The cover of a robot's head is screwed down at the rear only. In front, two small catches must hold it, one each side of the camera, with nothing to see from outside. 400 a year.

Measure outward from the head's axis and up from the joint between cover and lower shell. The cover's inside curves from radius 121.1 at height 7.4 to radius 106.0 at height 25.7; the catch is bonded there. It has to grip a fixed lug that is 24 mm wide, ends at radius 115.8 and has its underside 5 mm below the joint. The cover is pressed straight down. A manifold fills the head out to radius 107, up to height 18.

Foam seals push the cover up; count on 10 N for each catch. Mist and cleaning agents may reach it.

The catch has to fit a curved shell at one end and spring at the other. Sintered nylon gives both without a tool, and PA12 bends many times without cracking.

The root is a block 8 mm wide and 9.6 mm deep at its foot, shaped to the cover's inside with 0.05 mm for adhesive. It starts at radius 110, clear of the manifold.

From it a finger 2 mm thick hangs down, with 17.4 mm free above the hook. The hook reaches 1.1 mm under the lug. Snapping past it strains the finger by 1.5 × 2 × 1.1 / 17.4² = 1.1 %, and takes about 6 N. A shorter finger would strain far more, since length counts squared.

Below the hook a slope 3 mm high guides the finger over the lug. The hook's upper face is level, so the seals' 10 N can't push it off. It lies 0.4 mm under the lug, because sintering holds about ±0.3 mm: with a gap of only 0.1 mm, a hook that comes out 0.2 mm high stays beside the lug and holds nothing. The cover's front can rise by 0.7 mm at most.

The model, in CadQuery:

```python
"""Crown catch. Bonded in the crown, the head's cover, each side of the camera; it hooks under the fixed lug. X runs out from the head's axis, and the joint between cover and lower shell is at Z = 1244"""

import math
import cadquery as cq

WALL = 2.5  # formed and moulded covers
HEAD_SEAM, HEIGHT, HEAD_R = 1244, 1294, 124
HEAD_BELT = 8  # the upright rim, each side of the seam
CROWN = (107, 1272, 23)  # where the rim's curve starts: radius, height, slope


def tan(degrees):
    return math.tan(math.radians(degrees))


CATCH_R = 116
CATCH_W = 8
CATCH_T = 2
CATCH_BARB = 1.3
CATCH_DROP = 5
CATCH_ROOT = HEAD_SEAM + 12


def head_crown(inset=0):
    """The head's crown, about its own axis."""
    rim = (HEAD_R - inset - HEAD_BELT * tan(3), HEAD_SEAM + HEAD_BELT - inset / 4)
    (r, z, slope), pole = CROWN, HEIGHT - inset
    bend = (r - inset * math.sin(math.radians(slope)), z - inset * math.cos(math.radians(slope)))
    # the dome is level at the pole
    half = math.atan2(pole - bend[1], bend[0])
    dome_r = bend[0] / math.sin(2 * half)
    middle = (dome_r * math.sin(half), pole - dome_r * (1 - math.cos(half)))
    return (
        cq.Workplane("XZ")
        .moveTo(0, pole)
        .threePointArc(middle, bend)
        .tangentArcPoint(rim, relative=False)
        .lineTo(HEAD_R - inset, HEAD_SEAM)
        .lineTo(0, HEAD_SEAM)
        .close()
        .revolve(360, (0, 0), (0, 1))
        .rotate((0, 0, 0), (0, 0, 1), 180)  # keeps the surface's seam clear of the catch
    )


ledge, back = HEAD_SEAM - CATCH_DROP - 0.4, CATCH_R + CATCH_T  # the gap under the lug is more than sintering's 0.3
finger = [
    (CATCH_R, CATCH_ROOT),
    (CATCH_R, ledge),
    (CATCH_R - CATCH_BARB, ledge),
    (CATCH_R - CATCH_BARB, ledge - 1),
    (CATCH_R + 0.4, ledge - 4),
    (back, ledge - 4),
    (back, CATCH_ROOT),
]

catch = (
    cq.Workplane("XY", origin=(CATCH_R, 0, CATCH_ROOT))
    .rect(12, CATCH_W)
    .extrude(HEIGHT - CATCH_ROOT)
    .intersect(head_crown(WALL + 0.05))
    .union(cq.Workplane("XZ").polyline(finger).close().extrude(CATCH_W / 2, both=True))
)

result = catch
```
